We need the front end cover for a plate heat exchanger. It carries three fittings and backs the first plate of the pack.

Datum: the centre of the cover, X across, Y along. The first plate is 78 × 150 mm at its front face, with 10 mm corners, and touches the cover along its rib crests. The fittings' spigots measure 17.8 mm at (−22, 60), and 13.8 mm at (22, 60) and (−22, −60). Their flat collars, 27.5, 19 and 19.5 mm across, seal on the outer face.

The large spigot must also centre the first plate, so the cover can be at most 1.7 mm thick. Nothing may stand outside 80 × 152 mm.

At the 12 bar test the large fitting pushes outwards with 300 N. A hose can add 15 Nm. Expect water or glycol at 5 to 120 °C in the fittings, and air behind the rest of the cover. Quantity: 20,000 a year.

The cover has to give three collars a flat seat and lie flat on the rib crests, so it is a plain plate with no pressed features. I choose 304, which stands up to water and glycol and can be copper-brazed to plates and fittings in one furnace run.

The outline follows the first plate: 78 × 150 mm with 10 mm corners. At 1.5 mm it stays 0.2 mm under the thickness limit, so the large spigot still centres the plate behind.

The holes are 18 mm and twice 14 mm, which leaves 0.1 mm a side round the spigots. That gap only locates; the braze under the flat collar seals.

At 20,000 a year a compound die blanks the outline and pierces the holes in one stroke, which keeps them true to each other. The narrowest web, from the large hole to the end, is 75 − 60 − 9 = 6 mm, four thicknesses, so it punches without tearing. Tumbling takes off the burrs that would hold a joint open.

The part in build123d (millimetres):

```python
"""Front cover."""

from build123d import *

LENGTH, WIDTH, CORNER = 150, 78, 10  # as the first plate's front face
HOLE_X, HOLE_Y = 22, 60
COVER = 1.5
LARGE_SEAT, SMALL_SEAT = 18, 14  # holes for the spigots, the same in this cover and the first plate
LARGE_AT, SMALL_AT = (-HOLE_X, HOLE_Y), (HOLE_X, HOLE_Y)
DRAIN_AT = (-HOLE_X, -HOLE_Y)
FRONT_SEATS = {LARGE_AT: LARGE_SEAT, SMALL_AT: SMALL_SEAT, DRAIN_AT: SMALL_SEAT}
thickness = COVER
inset = 0
seats = FRONT_SEATS

with BuildPart() as plate:
    with BuildSketch():
        RectangleRounded(WIDTH - 2 * inset, LENGTH - 2 * inset, CORNER - inset)
    extrude(amount=thickness)
    for spot, d in seats.items():
        with Locations(spot):
            Hole(d / 2)

result = plate.part
```
